This is the middle body of a 100 mm square servo motor, 130 mm long between two end castings; it holds the stator, takes its heat and 19.1 N m, and must stay sealed to IP65 at about 100 °C, 12,000 a year. From its front face, with y up, the spigots are 90.46 mm at the front and 92.46 mm at the rear, both 6 long with O-rings, tied by M5 screws at (44.7, 29) in front and (44.7, -29) behind, repeated every quarter turn, while M6 mounting bolts on a 115 circle must pass the corners with their key. The steel stator is 92.18 across and 80.15 long, starts at 24 and must enter at a set angle; on top, centred at 107, stands a 40 mm square connector box with M3 screws 29.4 square, an earth point, and a way at about 120 for a 17 x 4 plug and two 1.8 mm leads.

One section serves the whole length, so I extrude it in 6063-T6, saw it and bore the seats. The sides are crowned. Each corner is recessed to a 7.2 mm radius about its bolt, and the wall is 4 mm at mid-side, 3.5 under the box.

The 92 mm bore grips the stator by 0.18 mm and stops it on a 0.75 mm shoulder at 24. Heated to 180 °C it grows 23.4e-6 × 160 × 92 = 0.34 mm, so the stator drops in. When both run 80 K warm the grip loses 0.084 mm, and tolerances can take the rest. Two bands, 7 wide and 0.15 deep, therefore hold epoxy: 415 N on 4050 mm² is 0.1 MPa.

A 42 mm long flat seats the box. It has a 23 x 8 window for plug and leads, four M3 holes, an M4 earth hole, and a 3 mm hole for a pin that guides the stator. The M5 holes are tapped 13 deep.

The part in CadQuery (millimetres):

```python
"""Housing."""

import math
import cadquery as cq

PITCH = {2.5: 0.45, 3: 0.5, 4: 0.7, 5: 0.8, 8: 1.25}
DRILL_POINT = 140
FRAME = 100
FLANGE_T = 10
BOLT_CIRCLE = 115
BOLT_AT = BOLT_CIRCLE / 2 * math.cos(math.radians(45))
TIE_AT = (44.7, 29)
TIE_M = 5
FRONT_SPIGOT_D = 90.5
SPIGOT_L = 6
HOUSING_L, CROWN_R, CORNER_RECESS_R, EDGE_R = 130, 650, 7.2, 3
STATOR_D = 92
REAR_SPIGOT_D = 92.5
BOND_AT, BOND_L, BOND_DEEP, BOND_RAMP = (51.5, 86.5), 7, 0.15, 2  # two shallow bands in the stator's seat hold the epoxy
MOUTH = (0.6, 1.6)  # 20 degree lead-in for an O-ring: across, along
TIE_THREAD = 13
PAD_Y, PAD_L = 49.5, 42  # flat under the connector box
WINDOW_W = 23
WINDOW_L = 8
WINDOW_R = 2
WINDOW_Z = 129.5
EARTH_AT = (12, -2)
EARTH_M = 4
PIN_AT = (-11.4, 7)
PIN_D = 3
BOX_Z = 117
PLATE_HOLES = 29.4
BOX_M = 3
STACK_Z = 34


def tan(degrees):
    return math.tan(math.radians(degrees))


def turned(point, degrees):
    c, s = math.cos(math.radians(degrees)), math.sin(math.radians(degrees))
    return point[0] * c - point[1] * s, point[0] * s + point[1] * c


def ring_of(point, count=4, start=0):
    return [turned(point, start + 360 / count * k) for k in range(count)]


FRONT_TIES, REAR_TIES = ring_of(TIE_AT), ring_of((TIE_AT[0], -TIE_AT[1]))
BOX_SCREWS = ring_of((PLATE_HOLES / 2, PLATE_HOLES / 2))


def revolved(*corners):
    """An outline in radius and height, revolved about z."""
    return cq.Workplane("XZ").polyline(corners).close().revolve(360, (0, 0, 0), (0, 1, 0))


def drilled_depth(size, thread):
    return round(thread + 1.5 * PITCH[size] + 0.1, 1)


def tapped_hole(size, thread):
    """The room of a drilled hole, from z = 0 down, tapped with size to the depth of thread."""
    d, deep = size - PITCH[size], drilled_depth(size, thread)
    return revolved((0, 0), (0, -deep - d / 2 / tan(DRILL_POINT / 2)), (d / 2, -deep),
                    (d / 2, -thread), (size / 2, -thread), (size / 2, 0))


def upright(y, z):
    """A level plane on top of the motor; its own y points to the front."""
    return cq.Plane(origin=(0, y, z), xDir=(1, 0, 0), normal=(0, 1, 0))


def frame():
    """Four crowned sides, with each corner recessed about its mounting bolt."""
    recess = BOLT_AT - CORNER_RECESS_R
    side = math.sqrt(CROWN_R**2 - recess**2) - (CROWN_R - FRAME / 2)
    flat = cq.Workplane("XY").moveTo(side, -recess)
    for k in range(4):
        flat = flat.threePointArc(turned((FRAME / 2, 0), 90 * k), turned((side, recess), 90 * k))
        flat = flat.lineTo(*turned((recess, recess), 90 * k))
        if k < 3:
            flat = flat.lineTo(*turned((recess, side), 90 * k))
    return (
        flat.close()
        .extrude(HOUSING_L)
        .edges("|Z")
        .filter(lambda e: abs(abs(e.Center().x) - abs(e.Center().y)) < 1)
        .fillet(CORNER_RECESS_R)
        .edges("|Z")
        .filter(lambda e: max(abs(e.Center().x), abs(e.Center().y)) > FRAME / 2 - 2)
        .fillet(EDGE_R)
    )


def housing_bore():
    """From the rear: the shield's seat, the stator's seat with its bands and its shoulder, and the flange's seat."""
    rear, stator, front, step = REAR_SPIGOT_D / 2, STATOR_D / 2, FRONT_SPIGOT_D / 2, HOUSING_L - SPIGOT_L - 0.5
    band = [(stator, BOND_L + BOND_RAMP), (stator + BOND_DEEP, BOND_L), (stator + BOND_DEEP, 0), (stator, -BOND_RAMP)]
    bands = [(r, start - FLANGE_T + z) for start in BOND_AT[::-1] for r, z in band]
    return [(rear + MOUTH[0], HOUSING_L), (rear, HOUSING_L - MOUTH[1]), (rear, step), (stator, step - 1), *bands, (stator, STACK_Z - FLANGE_T),
            (front, STACK_Z - FLANGE_T), (front, MOUTH[1]), (front + MOUTH[0], 0)]


housing = frame().cut(revolved((0, 0), (0, HOUSING_L), *housing_bore()))

tie_hole = tapped_hole(TIE_M, TIE_THREAD)
for x, y in FRONT_TIES:
    housing = housing.cut(tie_hole.mirror("XY").translate((x, y, 0)))
for x, y in REAR_TIES:
    housing = housing.cut(tie_hole.translate((x, y, HOUSING_L)))

pad = upright(PAD_Y, BOX_Z - FLANGE_T)
window = cq.Sketch().rect(WINDOW_W, WINDOW_L).vertices().fillet(WINDOW_R)
housing = (
    housing.copyWorkplane(cq.Workplane(pad))
    .rect(FRAME, PAD_L)
    .cutBlind(2)
    .pushPoints([(0, BOX_Z - WINDOW_Z)])
    .placeSketch(window)
    .cutBlind(-10)
    .pushPoints(BOX_SCREWS)
    .circle(BOX_M / 2)
    .cutBlind(-10)
    .pushPoints([EARTH_AT])
    .circle(EARTH_M / 2)
    .cutBlind(-10)
    .pushPoints([PIN_AT])
    .circle(PIN_D / 2)
    .cutBlind(-10)
)

result = housing
```
